- Holds a shaft's bearing block in place inside a shuttle body while its screws are put in from outside the side wall.
- Datum: y from the shaft's axis, z up from the body's underside. The steel floor's top is at z 23; the shaft's axis at z 102.
- The block is 86 × 86 mm with 10 mm corner radii, 42 mm thick, and comes down from above with the shaft.
- The block's outer face lies against the side wall. The middle of its self-aligning bearing is 30.5 mm from the wall; the cradle's place is 13 to 18 mm from it.
- Its four M6 threads, at y ±28 and z 102 ±27, must then line up with the wall's holes.
- Load: half of a shaft assembly of about 11 kg, set down by hand. In service the wall's screws carry the block.
- Dry, dusty interior. 800 a year.

The load is only about 55 N, so this is a locating piece. A flat U of 5 mm S235, laser-cut and welded to the floor, does it without a fold.

The seat is 86.6 mm wide, 0.3 mm clear on each side of the block. Its floor is at z 58.7, 0.3 mm below the block's nominal underside, so the cradle doesn't fight the screws when they draw the block into line. A free weld doesn't hold 0.3 mm, so a bare block, screwed to the wall with 0.3 mm shims under it and at its sides, is the jig while the cradle is welded. The bend can leave the floor a few tenths of a millimetre high against the wall's holes; the cradle's foot is then ground until the lower shim goes in. The inner corners have a 4 mm radius, well inside the block's 10 mm, so the block rests on its flats.

The shaft is lowered with a block at each end and is awkward to aim. The mouth therefore opens by 4 mm a side over its top 10 mm. The arms end at z 84.7, below the shaft's axis, and are 12 mm wide beside the seat. The seat is masked when the body is coated, because paint would use up some of the clearance.

The cradle has to stand under the bearing. In the brief's place, 13 to 18 mm from the wall, it would let the block tip: the shaft's weight acts at the bearing's middle, 12.5 mm inboard of the cradle's near face, and a self-aligning bearing can't hold the block upright, so the upper threads would lean away from the wall. The designer of the shuttle's body is therefore asked to move the cradle's place 15 mm inboard, to 28 to 33 mm from the wall. The shaft's weight, at 30.5 mm, then acts between the cradle's two faces. The model below is drawn flat, and its shape suits the new place.

The part in CadQuery (millimetres):

```python
"""Block cradle. A bearing block drops into it, with its threads in line with the wall's holes.
Drawn flat: x here is the brief's y, y is the brief's z, and the thickness, along the shaft, is on z."""

import cadquery as cq

CHANNEL_Z = 18
PAN_T = 5
FLOOR_Z = CHANNEL_Z + PAN_T
SHAFT_Z = 102
BLOCK_SIDE = 86
CRADLE_T = 5
CRADLE_PLAY = 0.3


def mirrored(half):
    """The corners of a right half, followed by those of the left."""
    return [*half, *((-x, y) for x, y in half[::-1])]


half, floor = BLOCK_SIDE / 2 + CRADLE_PLAY, SHAFT_Z - BLOCK_SIDE / 2 - CRADLE_PLAY
cradle = (
    cq.Workplane("XY")
    .polyline(mirrored([(half + 12, FLOOR_Z), (half + 12, floor + 26), (half + 4, floor + 26), (half, floor + 16), (half, floor)]))
    .close()
    .extrude(CRADLE_T)
)

# outer top corners
cradle = cradle.edges("|Z").edges(">Y").edges("<X or >X").fillet(2)

# corners of the block's seat
seat = cq.selectors.BoxSelector((-half - 1, floor - 1, -1), (half + 1, floor + 1, CRADLE_T + 1))
cradle = cradle.edges("|Z").edges(seat).fillet(4)

result = cradle
```
